This is the pressure housing of an underwater gripper's drive, at 10 bar in sea water. From its front end: a nose piece and, at the rear, a cap each screw in with M33 × 1 threads 8 mm long, followed by a 30.3 mm spigot that ends 17 mm in. Each spigot has an O-ring, 27 × 2 mm, in a groove of 27.3 mm root centred 13.5 mm in. The drive between them is up to 29.5 mm across and ends 152 mm from the front; its wires need 5 mm more. Outside, a 36 mm clamp grips the housing from 82 to 92 mm, and a 36 mm cradle supports it from 31 to 43 mm. A 9.8 N load may hang 168 mm ahead of the front end. The nose is locked with adhesive, yet a workshop must be able to unscrew it. We need 300 a year.

Clamp and cradle set the outside at 36 mm. The drive asks for a bore over 29.5, so I take 30, which leaves a 3 mm wall. Drawn 6061 tube, turned at both ends and anodised, suits this.

The length follows from what is inside: 152 mm of drive, 5 mm for its wires and 17 mm of cap make 174, and I make it 175.

Both ends are alike. Behind the M33 thread a 30.4 mm land, from 11 to 18 mm in, squeezes the O-ring to 1.55 mm. The ring is about 31.3 mm across before it gets there, and the thread's crests stand at 32, so it passes them unhurt. At the thread's relief the wall is thinnest, 1.4 mm, and 10 bar gives at most 18 / 1.4 = 13 MPa there. The hanging load bends the tube with 2 N m at the cradle, under 1 MPa.

To undo the locked nose, two spanner flats, 34 mm across, are milled 140 to 152 mm from the front, clear of the clamp. They still leave 2 mm of wall.

CAD program (CadQuery, mm):

```python
"""Actuator barrel."""

import cadquery as cq

FINE = 1
RELIEF = 2
RELIEF_OVER = 0.2
BARREL_D, BARREL_BORE, BARREL_L = 36, 30, 175
BARREL_THREAD = 33
THREAD_L = 8
SEAL_D = 30.4
SEAL_L = 9
BARREL_FLATS, FLATS_Z, FLATS_L = 34, 140, 12  # for the spanner that undoes the nose: across, from the barrel's front end, length
END_CHAMFER = 0.3

BARREL_LAND = THREAD_L + SEAL_L + 1


def make_actuator_barrel():
    # (diameter, distance from the end), from the bore out to the rim
    end = [
        (BARREL_BORE, BARREL_LAND + 0.5),
        (SEAL_D, BARREL_LAND),
        (SEAL_D, THREAD_L + 3),
        (BARREL_THREAD - FINE, THREAD_L + 1),
        (BARREL_THREAD + RELIEF_OVER, THREAD_L + 1),
        (BARREL_THREAD + RELIEF_OVER, THREAD_L + 1 - RELIEF),
        (BARREL_THREAD, THREAD_L + 1 - RELIEF),
        (BARREL_THREAD, 0),
        (BARREL_D - 2 * END_CHAMFER, 0),
        (BARREL_D, END_CHAMFER),
    ]
    profile = [(d / 2, z) for d, z in end] + [(d / 2, BARREL_L - z) for d, z in reversed(end)]
    barrel = cq.Workplane("XZ").polyline(profile).close().revolve(360, (0, 0, 0), (0, 1, 0))

    flats = (
        cq.Workplane("XY")
        .workplane(offset=FLATS_Z)
        .rarray(BARREL_FLATS + BARREL_D, 1, 2, 1)
        .rect(BARREL_D, BARREL_D)
        .extrude(FLATS_L)
    )
    return barrel.cut(flats)


result = make_actuator_barrel()
```
